The two-hand buttons of a press brake sit on a free-standing pedestal. This part carries the button head above the floor base and leads its cable up.

Heights are from the top of the base plate, on the pedestal's axis:

- The base plate is flat. Its 32 mm cable hole is lined by a grommet that stands up 3 mm and is 33.2 mm across.
- The head's mounting plate has its underside at 828 mm, with a 32 mm hole on the axis.
- Screw heads under that plate, at 70 mm to either side and 27 mm to front and rear, must stay within reach of a key.
- One cable, 9.6 mm thick, runs up between the two holes, protected from knocks.
- Take 100 N sideways at the head's handle, 890 mm up.
- Shop floor: kicks, oil, dragging.
- 40 a year.

A closed tube does both jobs, as it is stiff in every direction and shields the cable. I choose square section, 50 x 50 x 3 mm, in S235. Its 44 mm inside clears the grommet, and its outside leaves the screw heads free. Square ends also sit flat on both plates and give four straight welds each.

At the foot, 100 N × 890 mm over a section modulus of 7,800 mm³ is 11 N/mm², and the top moves about 0.5 mm. Strength would allow less, but a 3 mm wall stands kicks and is easy to weld to plate.

The length is 828 mm, cut square at both ends. There are no holes: the cable enters and leaves through the open ends. So the saw does all the forming, from a stock section, which is hard to beat on cost.

The part in FreeCAD (millimetres):

```python
"""Pedestal column."""

import FreeCAD as App
import Part
from FreeCAD import Vector

PEDESTAL_BASE = (795, 425, 18)
COLUMN_W = 50
COLUMN_WALL = 3
HEAD_Z = 850
HEAD_FLANGE = (170, 80, 4)


def rounded_bar(w, h, r, length):
    """A bar along Z, centred on the axis, with its long edges rounded."""
    bar = Part.makeBox(w, h, length, Vector(-w / 2, -h / 2, 0))
    upright = [e for e in bar.Edges if abs(e.BoundBox.ZLength - length) < 1e-3]
    return bar.makeFillet(r, upright)


def box_section(w, h, wall, length):
    outer = rounded_bar(w, h, 2 * wall, length)
    inner = rounded_bar(w - 2 * wall, h - 2 * wall, wall, length)
    return outer.cut(inner)


result = box_section(COLUMN_W, COLUMN_W, COLUMN_WALL, HEAD_Z - HEAD_FLANGE[2] - PEDESTAL_BASE[2])
Part.show(result)
```
